One multicolour LED lights a whole stage area; this part shapes and blends its light. Heights are from the top of the LED's base, radii from the beam's axis.

- Emitter: a square of about 20 mm, 0.5 mm high, with corners at radius 14.3.
- LED screws at (±17, ±17), with heads 5.6 mm wide and 2.4 mm high.
- A soft gasket, 34 mm bore and 42.2 mm outside, supports the part at height 3.2 and presses it forward.
- A front ring with a mouth of 71 mm radius stops it at height 84.9. The ring is 1.5 mm thick, of steel painted black.
- Four brass posts round the rim, 5 mm across flats and with inner flats at radius 77.5, can centre it. The ring is screwed to their ends.
- Cover about 3 m at 3 m, with no direct light beyond 50 degrees off axis and no separate colours visible.
- The LED's base reaches about 90 °C.
- Yearly need: 10,000.

The room between gasket and ring sets the depth: 80.7 mm on the bright side. With the mouth at 70.7 mm radius and the ring just ahead, the emitter's corner is cut off at atan((71 + 14.3) / 85.9) = 45 degrees. The width of the wash has to be measured.

I spin it from 1 mm aluminium 1050, which is soft enough to form and unharmed by 90 °C. The wall opens steadily from the throat to the mouth, with a slight 3 mm bulge, so the mandrel can be withdrawn. Etching makes the surface matte, which blends the colours. It is not anodised, so that it can earth through the ring and the posts. The ring's paint prevents this as things stand: before painting, its rear face must be masked from the mouth out to 83 mm radius, so that bare steel touches both the flange and the posts, which reach 82.5 mm.

The throat's 17 mm radius clears the emitter's corners by 2.7 mm. Round it a flat floor sits on the gasket, 0.8 mm above the screw heads, and gives the spinning lathe's tailstock a face to press on. The front flange reaches 76.7 mm, so the posts centre it with 0.8 mm of play.

CAD program (CadQuery, mm):

```python
"""Reflector."""

import math

import cadquery as cq

RING_T = 1.5
MOUTH_R = 71
REFLECTOR_T, THROAT_R, FLOOR_R, BULGE = 1, 17, 21, 3
FLANGE_R = 76.7
POST_L = 85
GASKET_SQUEEZED = 3.2
COB = (56, 40, 2)
PASTE_T = 0.1
CARRIER_T = 2
CARRIER_Z = -RING_T - POST_L - CARRIER_T  # the face under the LED and its paste, from the ring's front
COB_Z = CARRIER_Z + PASTE_T + COB[2]
REFLECTOR_Z = COB_Z + GASKET_SQUEEZED + REFLECTOR_T


def polar(center, radius, angle):
    return (center[0] + radius * math.cos(angle), center[1] + radius * math.sin(angle))


def reflector_profile(t=0):
    """The bright side, r and z from the floor of the throat, or the side t behind it."""
    depth, rim = -RING_T - REFLECTOR_Z, MOUTH_R - 0.3
    floor_fillet, rim_fillet = 2 * REFLECTOR_T, 3 * REFLECTOR_T

    # the bulged wall is an arc about a point across the axis
    chord = math.hypot(rim - FLOOR_R, depth)
    radius = (chord**2 / 4 + BULGE**2) / (2 * BULGE)
    cx = (FLOOR_R + rim) / 2 - (radius - BULGE) * depth / chord
    cz = depth / 2 + (radius - BULGE) * (rim - FLOOR_R) / chord

    # centres of the fillets, and their directions from the centre of the wall
    fz, gz = floor_fillet, depth - rim_fillet
    fx = cx + math.sqrt((radius - floor_fillet) ** 2 - (fz - cz) ** 2)
    gx = cx + math.sqrt((radius + rim_fillet) ** 2 - (gz - cz) ** 2)
    a = math.atan2(fz - cz, fx - cx)
    b = math.atan2(gz - cz, gx - cx)

    return [
        (THROAT_R, -t),
        (fx, -t),
        polar((fx, fz), floor_fillet + t, (a - math.pi / 2) / 2),
        polar((fx, fz), floor_fillet + t, a),
        polar((cx, cz), radius + t, (a + b) / 2),
        polar((gx, gz), rim_fillet - t, b + math.pi),
        polar((gx, gz), rim_fillet - t, (b + math.pi + math.pi / 2) / 2),
        (gx, depth - t),
        (FLANGE_R, depth - t),
    ]


front = reflector_profile()
back = reflector_profile(REFLECTOR_T)[::-1]

result = (
    cq.Workplane("XZ")
    .moveTo(*front[0])
    .lineTo(*front[1])
    .threePointArc(front[2], front[3])
    .threePointArc(front[4], front[5])
    .threePointArc(front[6], front[7])
    .lineTo(*front[8])
    .lineTo(*back[0])
    .lineTo(*back[1])
    .threePointArc(back[2], back[3])
    .threePointArc(back[4], back[5])
    .threePointArc(back[6], back[7])
    .lineTo(*back[8])
    .close()
    .revolve(360, (0, 0, 0), (0, 1, 0))
)
```
